On a drone's nose a small sensor head turns on top of this housing, which covers the drive. Measure from the pan axis and the floor of the well that it stands in. The well is 22.8 × 32.8 mm with 4.6 mm corners, from 17.7 mm ahead of the axis to 15.1 mm behind; its rear wall has a central groove 3.2 mm wide and 0.45 mm deep. The head's underside is at 13.0 mm. Its spindle, 5.1 mm thick and slightly tapered, carries a 7.6 mm gear whose top is at 6.9 mm. A 10.4 mm pinion runs 8.2 mm from the axis, 7.4 mm behind it and 3.5 mm to the craft's right, with a screw head up to 7.45 mm. A base plate of 20.2 × 30.2 × 1.1 mm closes the underside, held by two 1.7 mm screws 12 mm ahead and 4.6 mm to each side, with a 0.8 mm ear above it. The plate also carries the spindle's lower bearing, from 2.4 to 4.35 mm, with 0.1 mm of play. The pilot pulls the turret off by its head, with about 10 N. Build 60,000 a year.

This is a visible cover and also the spindle's upper bearing, so one ABS moulding, painted, does both. Everything opens downward for a two-plate mould.

The plan is 22.6 × 32.6 mm, 0.1 mm clear of the well all round. Walls are 1.1 mm, which leaves the base plate 0.1 mm a side. The roof's inner face is at 7.8 mm, 0.35 mm over the pinion's screw.

The bearing is a tube from 7.05 to 12.85 mm. Its bore gives the spindle 0.16 mm, which over its 5.8 mm length alone would let the head rock by more than 1.5°; together with the base plate's lower bearing it keeps that under 1°. Its lower end stands 0.15 mm above the gear and takes the 10 N when the head is pulled. Its upper end stops 0.15 mm under the head.

The bosses end at 1.9 mm, on top of the ears. The gate is on the rear rim, where the well's groove clears its stub.

The part in CadQuery (millimetres):

```python
"""Turret plinth. The pan axis stands at y = -64 and the well's floor lies at z = 39.5; ahead is -y."""

import math
import cadquery as cq

THIN = 1.1
END_PLAY = 0.15  # along a pivot
BIG_PILOT, BIG_BOSS = 1.35, 3.6
PAN_Y = -64
PLINTH_HALF, PLINTH_Y, PLINTH_RADIUS = 11.3, (-81.6, -49), 4.5
PLINTH_Z, PLINTH_BAND, PLINTH_TOP = 39.5, 44.1, 48.4
PLINTH_TOP_HALF, PLINTH_TOP_Y = 9.7, (-79.7, -50.5)
NECK_FOOT_D, NECK_TOP_D, NECK_Z, NECK_COLLAR_D = 17.2, 14.6, 50.2, 8
HEAD_Z = 52.5
GEAR_TOP = 46.4
SPINDLE_D, SPINDLE_PLAY = 5.1, 0.16
TURRET_SCREW = (4.6, -76)
DOCK_EAR = 0.8  # thickness of the ears between the base plate and the bosses
BASE_TOP = PLINTH_Z + THIN


def tan(angle):
    return math.tan(math.radians(angle))


def rect(x0, x1, y0, y1):
    return [(x0, y0), (x1, y0), (x1, y1), (x0, y1)]


def outline(corners, radius, z, inset=0.0):
    """A wire through counter-clockwise corners (x, y), rounded by radius and moved in by inset."""
    points, ends = [cq.Vector(x, y, z) for x, y in corners], []
    radius -= inset
    for k, here in enumerate(points):
        come = (here - points[k - 1]).normalized()
        go = (points[(k + 1) % len(points)] - here).normalized()
        half_turn = come.getAngle(go) / 2
        inward = (go - come).normalized()
        here = here + inward * (inset / math.cos(half_turn))
        reach, bulge = radius * math.tan(half_turn), radius / math.cos(half_turn) - radius
        ends.append((here - come * reach, here + inward * bulge, here + go * reach))
    edges = []
    for corner, after in zip(ends, ends[1:] + ends[:1]):
        edges.append(cq.Edge.makeThreePointArc(*corner))
        edges.append(cq.Edge.makeLine(corner[-1], after[0]))
    return cq.Wire.assembleEdges(edges)


def ruled(*wires):
    return cq.Workplane(obj=cq.Solid.makeLoft(list(wires), True))


def boss(at, d, tip, root, draft=0.8):
    """Round, d across at the tip, widening by the draft on its way up to the root."""
    high = root - tip
    return cq.Workplane(obj=cq.Solid.makeCone(d / 2, d / 2 + high * tan(draft), high, cq.Vector(*at, tip)))


def turned(profile):
    """A profile of (radius, z) revolved about the pan axis."""
    return (
        cq.Workplane("XZ", origin=(0, PAN_Y, 0))
        .polyline(profile)
        .close()
        .revolve(360, (0, 0, 0), (0, 1, 0))
    )


def plinth_body(inset=0.0):
    (y0, y1), half, r = PLINTH_Y, PLINTH_HALF, PLINTH_RADIUS
    foot = [(-half - 0.1, y0 - 0.1), (half + 0.1, y0 - 0.1), (half + 2.2, y1 + 2.4), (-half - 2.2, y1 + 2.4)]
    bevel = ruled(
        outline(foot, r, PLINTH_Z - 2, inset),
        outline(foot, r, PLINTH_BAND - inset / 3, inset),
        outline(rect(-PLINTH_TOP_HALF, PLINTH_TOP_HALF, *PLINTH_TOP_Y), r - 1, PLINTH_TOP - inset, inset * 0.7),
    )
    plan = rect(-half, half, y0, y1)
    z0, z1 = PLINTH_Z - (1 if inset else 0), 50
    walls = ruled(outline(plan, r, z0, inset), outline(plan, r, z1, inset + (z1 - z0) * tan(0.6)))
    return walls.intersect(bevel)


def make_plinth():
    bore = (SPINDLE_D + SPINDLE_PLAY) / 2
    neck = turned([
        (0, PLINTH_TOP), (NECK_FOOT_D / 2, PLINTH_TOP), (NECK_TOP_D / 2, NECK_Z), (NECK_COLLAR_D / 2, NECK_Z),
        (NECK_COLLAR_D / 2 - 0.1, HEAD_Z - END_PLAY), (0, HEAD_Z - END_PLAY),
    ])
    plinth = plinth_body().union(neck)

    # Inside
    plinth = plinth.cut(plinth_body(THIN))
    plinth = plinth.cut(turned([
        (bore + 1.1, PLINTH_TOP - 2), (NECK_TOP_D / 2 + 1, PLINTH_TOP - 2), (NECK_TOP_D / 2 + 1, PLINTH_TOP - THIN),
        (NECK_TOP_D / 2 - 0.5, NECK_Z - THIN), (bore + 1.2, NECK_Z - THIN),
    ]))
    plinth = plinth.union(boss((0, PAN_Y), 2 * bore + 2, GEAR_TOP + END_PLAY, PLINTH_TOP))
    plinth = plinth.cut(turned([
        (0, GEAR_TOP), (bore + 0.4, GEAR_TOP), (bore, GEAR_TOP + 0.45), (bore - 0.06, HEAD_Z), (0, HEAD_Z),
    ]))
    x, y = TURRET_SCREW
    screws = [(x, y), (-x, y)]
    for at in screws:
        plinth = plinth.union(boss(at, BIG_BOSS, BASE_TOP + DOCK_EAR, PLINTH_TOP - 0.5))
    pilots = (
        cq.Workplane("XY", origin=(0, 0, BASE_TOP))
        .pushPoints(screws)
        .circle(BIG_PILOT / 2)
        .extrude(PLINTH_TOP - THIN - BASE_TOP)
    )
    return plinth.cut(pilots)


result = make_plinth()
```
